- Closes the back of a small hollow instrument, airtight round its edge, and lets the player vary the tone with the fingers that hold it.
- Sits in a recess 4.5 mm deep and 168 mm long, 123.5 mm wide at the front and 101.5 mm at the rear, with 9 mm corner radii. It must not stand proud.
- The recess floor is a ledge round an opening of 97 x 154 mm with 9 mm corner radii, which starts 7 mm from the recess's front edge.
- A block inside ends 1.5 mm above the ledge.
- The body is lacquered mahogany, grain lengthwise. It holds 300 cm³ of air, which resonates at about 480 Hz through a 29 mm hole in the 4 mm face.
- Fingertips land 20 to 35 mm either side of the centreline, 85 to 110 mm from the recess's front edge. Uncovering should raise the resonance by two semitones or more.
- 30 to 70 % humidity; 30,000 a year.

A panel of the body's own mahogany, grain the same way, swells and shrinks with the recess instead of against it. At 4 mm thick it lies 0.5 mm below the rim, so the seam needs no sanding.

The outline follows the recess with 0.2 mm of play all round. At the narrowest place, beside the rear of the opening, about 3 mm still rests on the ledge for glue.

Two 9 mm holes, 28 mm either side of the centreline and 96 mm from the recess's front edge, lie under the fingertips and are small enough to cover. Open, they raise the air resonance from about 480 to 580 Hz, some three semitones.

The panel is flat on both sides, so a router with a vacuum table cuts outline and holes in one setting. It is then lacquered, with the glue edge kept bare.

CAD program (FreeCAD, mm):

```python
"""Back plate. LENGTH, FRONT_W and REAR_W are the body's outside; Y starts at its front end, 4 mm ahead of the recess's front edge."""

import FreeCAD as App
import Part
from FreeCAD import Vector

LENGTH, FRONT_W, REAR_W = 176, 132, 109
PLATE_T = 4
HOLLOW_R = 9
RIM = 4
BACK_PLAY = 0.2
FINGER_D, FINGER_X, FINGER_Y = 9, 28, 100  # wah holes in the back

outline = Part.makePolygon(
    [
        Vector(-FRONT_W / 2, 0, 0),
        Vector(FRONT_W / 2, 0, 0),
        Vector(REAR_W / 2, LENGTH, 0),
        Vector(-REAR_W / 2, LENGTH, 0),
        Vector(-FRONT_W / 2, 0, 0),
    ]
)
profile = Part.Face(outline).makeOffset2D(-(RIM + BACK_PLAY))
back = profile.extrude(Vector(0, 0, -PLATE_T))

corners = [e for e in back.Edges if e.BoundBox.ZLength > PLATE_T / 2]
back = back.makeFillet(HOLLOW_R, corners)

for x in (-FINGER_X, FINGER_X):
    hole = Part.makeCylinder(FINGER_D / 2, PLATE_T + 2, Vector(x, FINGER_Y, -PLATE_T - 1))
    back = back.cut(hole)

result = back
Part.show(result)
```
